Floor, back and ceiling of an incubator's chamber must stay clean at 37 °C and 90 % humidity and bear ethanol and 180 °C. Inside, with x from the middle and z from the ground, they lie at z 165, 523 mm behind the open front and at z 830; 0.8 mm side walls with 20 mm corner radii meet them at x ±222, a gasket grips the front edge, and outside are foil heaters and front and rear supports. Through the back, at (x, z), pass a 32 mm port tube (-195, 780), a fan shaft's 14 mm seal (0, 735), a lamp's 20 mm grommet (0, 213) and seven 10 mm grommets (-95, 650), (-125, 610), (130, 550), (205, 700), (-105, 245), (95, 620), (95, 680); duct pins sit at (±162, 640) and (±162, 785), a 2 L water pan on the floor; 2,000 a year.

Dirt collects in corners, and a weld there is hard to grind. One sheet of stainless 304 therefore makes floor, back and ceiling, with the two corners between them rolled to 20 mm inside radius, which a cloth can follow.

The sheet is 0.8 mm thick, like the side walls, so their edges match for butt welding. It is 444 mm wide. Its seams lie 23 mm in from the side walls, 3 mm past the walls' corner radii, where the metal is flat across the seam and can be ground and electropolished.

Each seam is 2 × 503 + 625 + π × 20.4 = 1,695 mm long, 3.4 m for both. Five flat plates would need 4.4 m, all of it in corners.

All openings are laser cut in the flat back. The port's is 32.2 mm, which leaves 0.1 mm round the tube for its weld, and it ends 11 mm from the seam.

The model, in CadQuery:

```python
"""Chamber wrap."""

import cadquery as cq

THIN = 0.8
ROOM_W, ROOM_D, ROOM_H, ROOM_R, FLOOR = 490, 523, 665, 20, 165
SEAM = ROOM_R + 3
PORT = (-195, 780)
PORT_D = 32
FAN = (0, 735)
GAS = (130, 550)
OUTLET = (205, 700)
ROD = (-105, 245)
LAMP = (0, 213)
PROBES = [(-95, 650), (-125, 610)]
SHAFT_HOLE = 14
SENSOR = (95, 650)
SAMPLE_PITCH = 60
SAMPLES = [(SENSOR[0], SENSOR[1] + s * SAMPLE_PITCH / 2) for s in (-1, 1)]
TUBES = [*PROBES, GAS, OUTLET, ROD, *SAMPLES]
TUBE_HOLE = 10
GROMMET_HOLE = 20


half = ROOM_W / 2 - SEAM


def block(grow):
    """The room between the seams, grown at the top, back and bottom, with its back edges rounded."""
    return (
        cq.Workplane("XY", origin=(0, 0, FLOOR - grow))
        .box(2 * half, ROOM_D + grow, ROOM_H + 2 * grow, centered=(True, False, False))
        .edges("|X and >Y")
        .fillet(ROOM_R + grow)
    )


wrap = block(THIN).cut(block(0))
for places, d in ((TUBES, TUBE_HOLE), ([FAN], SHAFT_HOLE), ([LAMP], GROMMET_HOLE), ([PORT], PORT_D + 0.2)):
    wrap = wrap.cut(
        cq.Workplane("XZ", origin=(0, ROOM_D, 0)).pushPoints(places).circle(d / 2).extrude(-3)
    )

result = wrap
```
